One half of a cordless router's body, with grip, battery socket and electronics. Positions are (x, z): ahead of the spindle, above the floor; y is out from the seam.

- Far half: 2.9 mm screws at (−81, 84), (−98, 131), (−75, 196), (−45.5, 154.5), (−22.5, 115) and (−22.3, 78.8). The last clamps a lug, 4.2 mm thick with a 6.6 mm hole.
- Carrier: seat at z 55.2, screw at x −58, y 19.
- Battery: 42 x 42 mm stem, 44 mm deep, leaning 18° forward, mouth at (−43.5, 211); contact block 12 x 44 x 3 mm, 46 mm down.
- Board: face at y 7, screws at (−58.9, 131.3), (−69.8, 97.6), (−91.7, 146.8).
- Slider at (−71.5, 144.4), 4 mm stroke; 6 x 17 mm gauge lens at (−82.8, 180.7).
- Motor, to be cleared: stator 36 mm across on the spindle's axis, z 83.5 to 105.5, with a 5.4 mm wide ear out to y 21.4; end shield above it, up to z 118.3.
- Three 3 mm motor leads, held near (−42, 105).
- Flush soft skin, 1.2 mm.
- 100 N hand force; cooling air; dust; 50,000 a year.

So many seats in one light shell call for injection moulding, and 50,000 a year pays for the mould. PA6 with 30 % glass gives the wall stiffness under the hand's 100 N, which leaves through the lug and the carrier's seat.

The wall is 2.8 mm, and 1.6 mm where it is recessed for the skin. The flat side lies 25 mm from the seam.

Six bosses, 6.4 mm across with 2.3 mm pilot holes, take the screws from the far half. Five stand 1.5 mm past the seam and register in the other half. The sixth passes through the lug's 6.6 mm hole, and its 8.6 mm shoulder bears on the lug's face.

Three more bosses end 7 mm from the seam and carry the board. Ribs guide the battery's stem with 0.2 mm of play, and its latches catch under the upper one. A pocket holds one end of the contact block.

A comb with 2.9 mm slots grips the 3 mm leads, so shaking does not reach their soldered joints. Slots at the side and back let in the cooling air.

CAD program (CadQuery, mm):

```python
"""Near housing. It lies on the −Y side of the seam: the brief's y, out from the seam, is −Y here."""

import math
import cadquery as cq

TRAY_SIDE = 55
FRAME_TOP = 73
LUG = (-22.3, 78.8)
LUG_T = 6
LUG_FACE = 2.1
FEET = [(-58, -19), (-58, 19)]
FOOT_Z = TRAY_SIDE + 0.2
FOOT_H = 13
BAFFLE_X = -20.8
BAFFLE_Z = 88.6
CORE_Z = 83.5
CORE_L = 22
STATOR_D = 36
EAR_W = 5.4
HALF_W, WALL, SKIN_T, GROOVE_DEPTH = 25, 2.8, 1.2, 0.4
BACK = [(-89.5, 36, -77, 36), (-89.5, 52, -77, 52), (-89, 70, -77, 70), (-89, 87, -78, 87), (-92.5, 102, -82, 104),
        (-101, 116, -90, 119), (-106.5, 130, -94, 133), (-104.5, 146, -92, 146), (-97.5, 167, -84, 164),
        (-89.5, 187, -74, 183), (-79, 203.5, -64, 199), (-67.5, 219, -53, 214), (-59, 241, -45, 236)]
FRONT = [(-11.5, 228, -34, 234), (-18, 207, -41, 213), (-25, 186, -47, 192), (-31.5, 166, -52, 172), (-37, 149, -55, 154),
         (-39.5, 136, -57, 137), (-36.5, 127, -52, 122), (-28, 124, -35, 114.5), (-14, 124, -18, 114), (1, 124, -7, 114),
         (14, 121.5, -3, 113), (20.7, 113, -1.5, 110), (21.7, 98, -1, 98), (21.7, 84, -1, 84), (21.7, 60, -1, 60), (21.7, 36, -1, 36)]
CROWN_RISE, BACK_CROWN, FRONT_CROWN = (0, 0.55, 0.96, 1), (0, 0.06, 0.58, 1), (0, 0.05, 0.45, 1)
FOOT = [(-110, 25), (-110, 48.5), (-79.8, 48.5), (-76.8, 55.2), (-50.8, 55.2), (-46.6, 73.2), (-16.4, 73.2), (-16.4, 84.3),
        (-13.2, 86.5), (3, 88.2), (40, 88.2), (40, 25)]
SKIN = [(-20, 185.5), (-83.5, 171), (-87, 168), (-96, 135.5), (-94, 128.5), (-85.5, 111), (-78.5, 91.5), (-45.5, 113),
        (5.5, 114), (4.8, 96), (1, 93.5), (-42.5, 83.5), (-47.3, 66), (35, 66), (35, 140)]
NAME_PANEL = [(-29.5, 88.5), (-1.5, 96), (-1.5, 102), (-29.5, 102)]
UPPER_VENTS, UPPER_VENT_H = [(-85, 183.5), (-88.3, 175), (-91.5, 166.5)], 3.4
SIDE_VENTS, VENT_W = [(-78, 61.5, 68, 78), (-72.6, 60.5, 67.5, 80), (-67.2, 59, 66.5, 82)], 2.4  # x, foot, top, end of its flute
REAR_VENTS, REAR_VENT_Z = (4, 8.5, 13), (60, 67)
BOSSES = [(-81, 84), (-98, 131), (-75, 196), (-45.5, 154.5), (-22.5, 115)]
BOSS_D, PILOT_D, LEAD_IN, REGISTER = 6.4, 2.3, (3.2, 5.5), 1.5
BOSS_REACH = [(at, REGISTER) for at in BOSSES] + [(LUG, LUG_FACE + REGISTER)]
LEAN, MOUTH_AT = math.radians(18), (-43.5, 0, 211)
GRIP = cq.Plane(MOUTH_AT, (math.cos(LEAN), 0, -math.sin(LEAN)), (0, -1, 0))
SOCKET = cq.Plane(MOUTH_AT, GRIP.xDir, GRIP.yDir)
MOUTH = [(-45, 0), (1, 0), (12, 12.5), (45, 13.5), (45, 50), (-45, 50)]
PACK = (-25, -11, 2, 25.5)
STEM_L, STEM_INSET, LATCH_U = 44, 4.2, -9
SWITCH_AT = (-6, -72)
WINDOW = (18.5, 22.5)
GAUGE_AT, GAUGE, LAMPS = (-28, -41), (6, 17), (-6, -2, 2, 6)
LABEL = [(-22.5, -32), (-11.5, -32), (-11.5, -40.8), (-22.5, -47.3)]
BLOCK_V = -2.5
BLOCK_U = -49
BLOCK = (12, 44, 3)
BOARD_H, BOARD_T, SINK_SCREWS, BOARD_SCREW = 5.4, 1.6, [(10, -80.5), (10, -116)], (-26, -76)
BOARD_FACE = BOARD_H + BOARD_T
TERMINAL_AT = (-21.8, 100)
LEAD_D = 3
LEAD_Y = 3.5
LEAD_ANGLES = (149, 165, 181)
TRAP_W, TRAP_H = LEAD_D - 0.1, 3  # a slot that grips a lead, and its height over the lead's middle
COMB_R, COMB_T = 21, 1.3


def lifted(plane, d):
    return cq.Plane(plane.toWorldCoords((0, 0, d)), plane.xDir, plane.zDir)


def level(z):
    return lifted(cq.Plane.named("XY"), z)


def side(out):
    return lifted(cq.Plane.named("XZ"), out)


def across(x):
    return lifted(cq.Plane.named("YZ"), x)


def grown(points, d):
    """A polygon with its sides moved out by a distance, or in if it is negative."""
    before, after = points[-1:] + points[:-1], points[1:] + points[:1]
    area = sum(p[0] * q[1] - q[0] * p[1] for p, q in zip(points, after))
    out = d if area > 0 else -d
    corners = []
    for a, b, c in zip(before, points, after):
        ab, bc = math.dist(a, b), math.dist(b, c)
        ux, uy = (b[0] - a[0]) / ab, (b[1] - a[1]) / ab
        vx, vy = (c[0] - b[0]) / bc, (c[1] - b[1]) / bc
        k = out / (1 + ux * vx + uy * vy)
        corners.append((b[0] + (uy + vy) * k, b[1] - (ux + vx) * k))
    return corners


def prism(plane, points, depth, draft=0.0):
    """A polygon raised from a plane, or sunk under it; it narrows by the draft."""
    foot = cq.Workplane(plane).polyline(points).close()
    if not draft:
        return foot.extrude(depth)
    tip = grown(points, -abs(depth) * math.tan(math.radians(draft)))
    return foot.workplane(offset=depth).polyline(tip).close().loft(ruled=True)


def span(x0, x1, y0, y1):
    return [(x0, y0), (x1, y0), (x1, y1), (x0, y1)]


def around(at, w, h):
    return span(at[0] - w / 2, at[0] + w / 2, at[1] - h / 2, at[1] + h / 2)


def post(plane, at, d, depth, draft=0.0):
    """A round boss or hole raised from a plane; it narrows by the draft."""
    foot, up = plane.toWorldCoords(at), plane.zDir * math.copysign(1, depth)
    if not draft:
        return cq.Workplane(obj=cq.Solid.makeCylinder(d / 2, abs(depth), foot, up))
    tip = d / 2 - abs(depth) * math.tan(math.radians(draft))
    return cq.Workplane(obj=cq.Solid.makeCone(d / 2, tip, abs(depth), foot, up))


def bezier(poles, t):
    return sum(math.comb(3, k) * t ** k * (1 - t) ** (3 - k) * pole for k, pole in enumerate(poles))


def contour(inset, t):
    """The housing's outline between the seam (t = 0) and the flat side (t = 1), an inset under its surface."""
    edges, y = [], -(HALF_W - inset) * bezier(CROWN_RISE, t)
    for rows, crown in ((BACK, BACK_CROWN), (FRONT, FRONT_CROWN)):
        seam = [cq.Vector(x, y, z) for x, z, _, _ in rows]
        steps = [0.0]
        for a, b in zip(seam, seam[1:]):
            steps.append(steps[-1] + (b - a).Length)
        line = cq.Edge.makeSpline(seam, parameters=steps)
        points = []
        for step, p, row in zip(steps, seam, rows):
            along = line.tangentAt(step, mode="parameter")
            p = p + cq.Vector(along.z, 0, -along.x) * inset
            points.append(p + (cq.Vector(row[2], y, row[3]) - p) * bezier(crown, t))
        edges.append(cq.Edge.makeSpline(points, parameters=steps))
    back, front = edges
    return cq.Wire.assembleEdges([
        back,
        cq.Edge.makeLine(back.endPoint(), front.startPoint()),
        front,
        cq.Edge.makeLine(front.endPoint(), back.startPoint()),
    ])


def form(inset=0.0):
    return cq.Workplane(obj=cq.Solid.makeLoft([contour(inset, k / 7) for k in range(8)]))


def stem_section(u, play=0.0):
    """A section of the battery's stem: flat sides, crowned to the back and to the front."""
    inset = STEM_INSET - play
    half = HALF_W - inset
    back, flat_from, flat_to, front = PACK[0] + inset, PACK[1] + 1, PACK[2], PACK[3] - inset
    rear = [(back + (flat_from - back) * f, half * g) for f, g in zip(BACK_CROWN, CROWN_RISE)]
    fore = [(front + (flat_to - front) * f, half * g) for f, g in zip(FRONT_CROWN, CROWN_RISE)]
    return (
        cq.Workplane(lifted(SOCKET, u))
        .bezier(rear)
        .lineTo(flat_to, half)
        .bezier(fore[::-1])
        .bezier([(x, -y) for x, y in fore])
        .lineTo(flat_from, -half)
        .bezier([(x, -y) for x, y in rear[::-1]])
        .close()
    )


def rib(plane, points, start=0.0):
    """A rib that stands in the housing, from its wall to a height over the seam; it widens toward the wall."""
    foot = grown(points, (HALF_W - start) * math.tan(math.radians(0.6)))
    return prism(lifted(plane, HALF_W), foot, start - HALF_W, 0.6)


def boss(plane, at, d, start):
    return post(lifted(plane, HALF_W), at, d + 2 * (HALF_W - start) * math.tan(math.radians(0.6)), start - HALF_W, 0.6)


def rim_cuts():
    return [prism(side(HALF_W + 0.5), FOOT, -HALF_W - 1, 1), prism(lifted(GRIP, HALF_W + 0.5), MOUTH, -HALF_W - 1, 1)]


def rear_vents():
    """The three slots in the back, and the side core that carries them."""
    middle, height = sum(REAR_VENT_Z) / 2, REAR_VENT_Z[1] - REAR_VENT_Z[0]
    core = prism(across(-92), span(-16, 0, middle - 6, middle + 6), -40)
    for y in REAR_VENTS:
        core = core.union(prism(across(-92), around((-y, middle), VENT_W, height), 11, 1))
    return core


def openings():
    """Vents, and the switch's window."""
    out = side(HALF_W + 0.5)
    cuts = [prism(out, span(x - 20, x, z - UPPER_VENT_H / 2 - 0.4, z + UPPER_VENT_H / 2 + 0.4), 2.5 - HALF_W, 2) for x, z in UPPER_VENTS]
    cuts += [prism(out, span(x - VENT_W / 2, x + VENT_W / 2, foot, top), -6.5, 3) for x, foot, top, _ in SIDE_VENTS]
    return cuts + [prism(lifted(GRIP, HALF_W + 0.5), around(SWITCH_AT, WINDOW[0] + 0.3, WINDOW[1] + 0.3), -4.5, 3)]


def seats():
    """The baffle, which stands clear of the motor; ribs that guide the battery and hold its contact block."""
    solid = (
        rib(side(0), span(BAFFLE_X - 0.6, 25, BAFFLE_Z, BAFFLE_Z + 1.5))
        .cut(post(level(CORE_Z), (0, 0), STATOR_D + 1, CORE_L))
        .cut(prism(level(CORE_Z), around((0, 0), EAR_W + 1.2, 2 * HALF_W + 2), CORE_L))
    )
    solid = solid.union(
        rib(side(0), span(BAFFLE_X - 0.6, BAFFLE_X + 0.6, FRAME_TOP + 0.5, BAFFLE_Z + 0.8), LUG_T / 2)
        .cut(post(side(0), LUG, BOSS_D + 1, HALF_W + 1))
    )
    stem = stem_section(0, 0.2).extrude(-STEM_L)
    for back, u in ((-30, LATCH_U + 0.35), (-21.3, -STEM_L + 10)):
        ramp = cq.Solid.makeLoft([stem_section(u + rise, play).val() for rise, play in ((0.5, 0), (3.6, 1.4))], True)
        solid = solid.union(rib(GRIP, span(back, 30, u, u + 3)).cut(stem).cut(cq.Workplane(obj=ramp)))
    pocket = (BLOCK_V, BLOCK_U + BLOCK[2] / 2)
    return solid.union(
        rib(GRIP, around(pocket, BLOCK[0] + 3.3, BLOCK[2] + 3.3), 16)
        .cut(prism(lifted(GRIP, 15), around(pocket, BLOCK[0] + 0.3, BLOCK[2] + 0.3), 11, 0.6))
    )


def across_lead(angle, r):
    """The plane across a motor lead, at a distance from its terminal; it faces the board, and its y is the product's."""
    c, s = math.cos(math.radians(angle)), math.sin(math.radians(angle))
    return cq.Plane((TERMINAL_AT[0] + r * c, LEAD_Y, TERMINAL_AT[1] + r * s), (s, 0, -c), (c, 0, s))


def lead_rib(r, start):
    """A rib of three facets, each square to one of the motor's leads."""
    first, middle, last = LEAD_ANGLES
    angles = first - 10, (first + middle) / 2, (middle + last) / 2, last + 10
    corners = [across_lead(angle, r + way * COMB_T / 2).origin for way in (1, -1) for angle in angles[::way]]
    return rib(side(0), [(c.x, c.z) for c in corners], start)


def lead_slot(plane):
    """A slot with a round floor and a lead-in, for a lead along the plane's z; it opens toward y."""
    w = TRAP_W / 2
    half = [(w - 0.05, -LEAD_D / 2), (w + 0.05, TRAP_H - 1), (w + 1, TRAP_H + 0.5)]
    points = half + [(-x, y) for x, y in half[::-1]]
    neck = cq.selectors.BoxSelector((-w - 0.2, TRAP_H - 1.1, -1), (w + 0.2, TRAP_H - 0.9, 1))
    section = (
        cq.Sketch()
        .polygon([*points, points[0]])
        .vertices("<Y").fillet(w - 0.2)
        .reset()
        .vertices(neck).fillet(1)
        .reset()
    )
    return cq.Workplane(lifted(plane, -2)).placeSketch(section).extrude(4)


def lead_comb():
    """The motor's leads are pressed into its slots, and a rib of the far half keeps them there."""
    comb = lead_rib(COMB_R, -LEAD_Y - TRAP_H)
    for angle in LEAD_ANGLES:
        comb = comb.cut(lead_slot(across_lead(angle, COMB_R)))
    return comb


def seam_lap(outer, inner, height):
    """A strip of the seam, at the back and beside the battery, between two insets."""
    strip, core = [
        cq.Workplane(obj=cq.Solid.extrudeLinear(cq.Face.makeFromWires(contour(inset, 0)), cq.Vector(0, height, 0)))
        for inset in (outer, inner)
    ]
    reach = prism(side(-5), [(-120, 52), (-60, 52), (-60, 188), (-10, 188), (-10, 212), (-120, 212)], 10)
    return strip.intersect(reach).cut(core)


def gauge_recess(play):
    back, front = GAUGE_AT[0] - (GAUGE[0] + play) / 2, GAUGE_AT[0] + (GAUGE[0] + play) / 2
    section = [(back + 4, -14), (front, -14), (front, -26), (back - 4, -26), (back - 4, -22.5)]
    return prism(lifted(SOCKET, GAUGE_AT[1] - (GAUGE[1] + play) / 2), section, GAUGE[1] + play)


def lamp_places():
    return [(GAUGE_AT[0], GAUGE_AT[1] + u) for u in LAMPS]


def screw_boss(at, reach):
    """The near boss registers in the far one. At the lug, their shoulders clamp the carrier between them."""
    solid = boss(side(0), at, BOSS_D, -reach)
    if at == LUG:
        solid = solid.union(boss(side(0), at, BOSS_D + 2.2, LUG_FACE))
    return (
        solid
        .cut(post(side(-reach), at, *LEAD_IN, 0.6))
        .cut(post(side(LEAD_IN[1] - reach), at, PILOT_D, HALF_W, 0.55))
    )


def foot_core():
    """The side core that forms the underside of the housing's foot and its screw hole."""
    x, y = FEET[0]
    return (
        prism(level(FOOT_Z), span(x - 4, x + 4, WALL - HALF_W + 0.1, y + 4), -40)
        .union(post(level(FOOT_Z), FEET[0], PILOT_D + 0.15, FOOT_H + 0.5, 0.55))
    )


def shell(under_skin):
    """The near half of the housing with its skin."""
    screw_bosses = [screw_boss(at, reach) for at, reach in BOSS_REACH]
    (x, y), under = FEET[1], prism(level(FOOT_Z), around(FEET[0], 20, 20), -5)
    bosses = [rib(side(0), span(x - 3, x + 3, FOOT_Z - 1, FOOT_Z + FOOT_H), y - 3.2).cut(under).cut(foot_core())]
    bosses += [rib(GRIP, around((SWITCH_AT[0] + way * (WINDOW[0] / 2 + 2), SWITCH_AT[1] + 4), 1.2, 16), 19.5) for way in (-1, 1)]  # the slider's rails
    bosses += [boss(GRIP, at, BOSS_D, BOARD_FACE).cut(post(lifted(GRIP, BOARD_FACE), at, PILOT_D, HALF_W, 0.55))
               for at in (*SINK_SCREWS, BOARD_SCREW)]
    trap = lead_comb()

    room = form(WALL)
    for solid in (seats(), trap, *screw_bosses, *bosses):
        room = room.cut(solid)

    body = form()
    for tool in (*rim_cuts(), room, *openings(), rear_vents()):
        body = body.cut(tool)
    for x, _, top, end in SIDE_VENTS:
        body = body.cut(prism(across(x - 0.9), [(-HALF_W + 1.2, top - 1), (-HALF_W - 0.1, end), (-HALF_W - 0.1, top - 1)], 1.8))
    body = body.cut(prism(side(HALF_W - 0.3), NAME_PANEL, 1))

    over_seam = prism(side(-10), span(-120, 30, 40, 220), 10)
    for solid in (trap, *screw_bosses):
        body = body.union(solid.intersect(over_seam))
    body = body.union(seam_lap(1.5, WALL - 0.1, 1.1))

    body = body.cut(gauge_recess(0.2).cut(under_skin))
    body = body.cut(prism(lifted(GRIP, 10), LABEL, 20).cut(form(GROOVE_DEPTH)))
    for at in lamp_places():
        body = body.cut(boss(GRIP, at, 2.25, BOARD_FACE + 2))
    return body


def skin_room(under_skin):
    outline = cq.Sketch().polygon([*SKIN, SKIN[0]]).vertices().fillet(1.5).reset()
    return cq.Workplane("XZ").placeSketch(outline).extrude(HALF_W + 1).cut(under_skin)


under_skin = form(SKIN_T)

result = shell(under_skin).cut(skin_room(under_skin))
```
